Each of a robot's two rear wheels is a soft polyethylene body, 125 mm across, that needs a stiff rim on both faces; that makes four a year. From the wheel's axis, each face has a spigot 30 mm across and 3 mm high, and round it a flat seat out to 117 mm. The body has three spokes 10 mm wide, with open windows between 38 and 104 mm across, and an M3 thread in the middle of each spoke on an 88 mm circle. The robot's frame passes 2.5 mm from the end of the inner spigot. A wheel carries up to 65 N and rolls over short-pile carpet, which must not catch on the rim.

Polyethylene creeps under a standing load. Two 3 mm aluminium discs are far stiffer than the plastic between them, and hold the three spokes in place. They don't keep the tread round between the spokes, where no screw ties it to them. There the plastic ring, 10.5 mm deep, 29 mm wide between the discs and sloped to 15 mm at the tread, bears the load alone. Taken as a straight beam on two spokes 98 mm apart, with a second moment of 2300 mm⁴ and a modulus of 700 MPa, it gives 65 × 98³ / (48 × 700 × 2300) = 0.8 mm under 65 N. Under a standing load it creeps further, so a robot in store goes on a block with its wheels free. A flat disc in 6061-T6 is laser-cut and deburred in minutes.

At 3 mm it ends level with the spigot. The screw holes are countersunk, so nothing stands out toward the frame 2.5 mm away.

The disc is 115 mm across, 5 mm inside the tread all round. The pile meets the plastic first and not a metal edge. The 30.3 mm bore centres it on the spigot with 0.3 mm of play.

Its windows repeat the body's, with 7 mm corner radii, and leave a 5.5 mm ring outside and three 10 mm spokes. A countersunk M3 head is 6.7 mm across, which leaves 1.6 mm of spoke on each side.

The model, in CadQuery:

```python
"""Rim disc."""

import math
import cadquery as cq

CLEAR = {2: 2.4, 3: 3.4, 4: 4.5, 5: 5.5, 8: 9}
SINK = 2.24  # ISO 10642 head, in diameters
PLATE = 3
RIM_D = 115
SPOKES, SPOKE_W, RIM_WINDOW_D, RIM_WINDOW_BORE, RIM_WINDOW_R = 3, 10, 104, 38, 7
SPIGOT_D = 30
RIM_PCD = 88
SPIGOT_PLAY = 0.3


def ring_of(diameter, count, start=0):
    return [(diameter / 2 * math.cos(a := math.radians(start + 360 * k / count)), diameter / 2 * math.sin(a)) for k in range(count)]


def flush_hole(points, d):
    return points.cskHole(CLEAR[d], SINK * d, 90)


def wheel_windows():
    windows = cq.Workplane("XY").circle(RIM_WINDOW_D / 2).circle(RIM_WINDOW_BORE / 2).extrude(PLATE)
    spoke = cq.Workplane("XY").box(RIM_WINDOW_D, SPOKE_W, PLATE, centered=(False, True, False))
    for k in range(SPOKES):
        windows = windows.cut(spoke.rotate((0, 0, 0), (0, 0, 1), 360 * k / SPOKES))
    return windows.edges("|Z").fillet(RIM_WINDOW_R)


RIM_SCREWS = ring_of(RIM_PCD, SPOKES)

disc = (
    cq.Workplane("XY")
    .circle(RIM_D / 2)
    .circle((SPIGOT_D + SPIGOT_PLAY) / 2)
    .extrude(PLATE)
    .cut(wheel_windows())
)
disc = flush_hole(disc.faces(">Z").workplane(origin=(0, 0, PLATE)).pushPoints(RIM_SCREWS), 3)

result = disc
```
